The left arm joins an oven's drop-down door to its hinge and to the link that balances and stops it. Datum: x outwards from the door's middle, y back from the front face, z up from the worktop, door shut.
- Door rail: flat steel back at y = 7, from z = 35 to 63, ending at x = 177.9. The arm is fixed to it permanently.
- Pivot: a fixed pin with a 7 mm shoulder at (y 17, z 51). It stands on a plate whose outer face is at x = 180.1.
- Link pin: 4 mm tail, riveted into the arm at (y 21.9, z 78.6).
- The cavity's side wall, inside the plate, starts at y = 11.
- The door turns 85 degrees. Leaning on it when open puts 3.55 N·m into this arm, held by 208 N in the link, or up to twice that if the other side has play. The open door's own weight adds 1.4 N·m, nearly all of it in this arm, since the balancing spring pulls on this link alone.
- Warm and visible when the door is open; 200,000 a year.

The load has to turn a corner, from the rail's back to a plane beside the wall. An angle of 2 mm sheet does this: a foot 42 × 28 mm welded to the rail, and an ear with both holes. The ear's inner face is at x = 180.9, 0.8 mm from the hinge plate. The plate's round front end reaches to y = 11, inside the bend, which meets it after 0.6 mm of side play.

The hardest place is the section beside the bend, 28 × 2 mm, which passes the whole 3.55 + 1.4 = 4.95 N·m as torsion: 3 × 4,950 / (28 × 2²) = 133 MPa in shear, or 230 MPa equivalent. With play on the other side it passes 8.5 N·m and may reach 394 MPa. Soft sheet could yield from 140 MPa, and even for S355 the worst case is 11% over its yield and could leave the arm bent. So the steel is S500MC, which yields from 500 MPa, 27% above the worst case. The inside bend radius is 3 mm, which this steel takes without cracking; it springs back more than soft sheet, and the die must allow for that.

A progressive die makes the arm. The 7.2 mm pivot hole lies only 1.4 mm from the bend, which would pull a punched hole out of round, so it is drilled after bending. The arm is painted together with the rail.

CAD program (CadQuery, mm):

```python
"""Left hinge arm, drawn in its place in the oven.

x = 0 is the oven's middle: the door's middle is at x = -29, and this arm lies toward -x.
y and z are those of the brief.
"""

from math import cos, radians, sin
import cadquery as cq

SKIN = 0.6
HEAVY = 1.0
MID, CAVITY_W = -29, 354
DOOR_Z = 33
PANE_Y, PANE_T, RAIL_TOP, SEAL = 1, 4, 63, 1
RAIL_BACK = PANE_Y + PANE_T + SEAL + HEAVY
PIVOT = (17, 51)
ARM = 28
ARM_ANGLE = 80
ARM_T = 2  # S500MC: S355 could yield beside the bend
ARM_R = 3
ARM_FOOT = 45
PLATE_T = 2.5
SHOULDER_D = 7
TAIL_HOLE = 4.1
PLAY = 0.2
SIDE_PLAY = 0.8
EAR = CAVITY_W / 2 + SKIN + PLATE_T + SIDE_PLAY  # from the door's middle to an arm
PIN = (PIVOT[0] + ARM * cos(radians(ARM_ANGLE)), PIVOT[1] + ARM * sin(radians(ARM_ANGLE)))

side = -1
drilled = True

(py, pz), low, back = PIVOT, DOOR_Z + 2 * HEAVY, RAIL_BACK + ARM_T
root = back + ARM_R + 1
foot_end = MID + side * (EAR - ARM_FOOT)
bend = MID + side * (EAR - ARM_R)
inner = MID + side * EAR
outer = inner + side * ARM_T

# The foot and its bend, seen from above
foot = (
    cq.Workplane("XY", origin=(0, 0, low))
    .moveTo(foot_end, RAIL_BACK)
    .lineTo(bend, RAIL_BACK)
    .tangentArcPoint((outer, back + ARM_R), relative=False)
    .lineTo(outer, root)
    .lineTo(inner, root)
    .lineTo(inner, back + ARM_R)
    .tangentArcPoint((bend, back), relative=False)
    .lineTo(foot_end, back)
    .close()
    .extrude(RAIL_TOP - low)
)

# The arm, seen from the side
arm_plane = cq.Workplane("YZ", origin=(inner, 0, 0))
arm = (
    arm_plane
    .polyline([
        (root, low),
        (root + 3, low),
        (py + 11, pz - 4),
        (PIN[0] + 6.5, PIN[1] + 6.5),
        (root, PIN[1] + 6.5),
    ])
    .close()
    .extrude(side * ARM_T)
    .edges("|X")
    .filter(lambda e: e.Center().z > low + 1)
    .fillet(5)
)

arm = arm.cut(
    cq.Workplane("YZ", origin=(inner, 0, 0))
    .center(*PIN)
    .circle(TAIL_HOLE / 2)
    .extrude(side * ARM_T)
)
if drilled:
    arm = arm.cut(
        cq.Workplane("YZ", origin=(inner, 0, 0))
        .center(*PIVOT)
        .circle((SHOULDER_D + PLAY) / 2)
        .extrude(side * ARM_T)
    )

result = foot.union(arm)
```
